A bellows covers a robot's tool shaft in a cleanroom, and its lower end must follow the shaft's lift at 1 m/s without being twisted as the shaft turns at 170 rpm. The part joins the bellows to the outer ring of a sealed 6804 bearing (20 × 32 × 7 mm); measured up from the bearing's lower face, the bellows' cuff, 46 mm in bore and 7 long, ends at 8.5 mm, where folds 57 mm across begin. A collar turns with the shaft: its 60 mm flange lies 2 mm below that face, and a 23 mm shoulder carries the inner ring. Yearly need: 200.

The ring hangs between a still bellows and a turning collar, so it may touch only the bearing's outer ring. It is light and round: turned from 6061-T6 bar, with cuff and bearing seat in one chucking so that they run true, then anodised.

The seat is 31.98 mm, a press fit, and 8.5 mm deep. A lip 1.5 mm thick, 28 mm in bore, stops the bearing from below and clears the collar's 23 mm shoulder by 2.5 mm.

Outside, a 46 mm spigot, 7 mm long, takes the cuff and leaves room for a band clamp. A 0.5 mm chamfer helps the cuff on. Under it a flange, 58 mm across and 3 mm thick, stops the cuff and covers the folds' 57 mm. Its underside runs 0.5 mm above the turning collar.

The model, in CadQuery:

```python
"""Bellows ring, the right way up; the bearing's lower face lies at z = -133."""

import cadquery as cq

LEAD_IN = 0.5
CUFF_D = 46
BELLOWS_CUFF = 7
COLLAR_Z = -146
COLLAR_T = 11
COLLAR_STEP = 2
END_RING_Z, END_RING_D, END_RING_T, END_BEARING = -134.5, 58, 3, (20, 32, 7)  # 6804-2RS: its seals close the foot of the bellows
END_BEARING_Z = COLLAR_Z + COLLAR_T + COLLAR_STEP
BELLOWS_Z = END_RING_Z + END_RING_T


def turned(profile):
    """A solid of revolution about z, from (radius, z)."""
    return cq.Workplane("XZ").polyline(profile).close().revolve(360, (0, 0), (0, 1))


top, seat = BELLOWS_Z + BELLOWS_CUFF, END_BEARING[1] / 2 - 0.01  # 6804, N7

result = turned([(seat - 2, END_RING_Z), (END_RING_D / 2, END_RING_Z), (END_RING_D / 2, BELLOWS_Z), (CUFF_D / 2, BELLOWS_Z), (CUFF_D / 2, top - LEAD_IN), (CUFF_D / 2 - LEAD_IN, top),
               (seat + LEAD_IN, top), (seat, top - LEAD_IN), (seat, END_BEARING_Z), (seat - 2, END_BEARING_Z)])
```
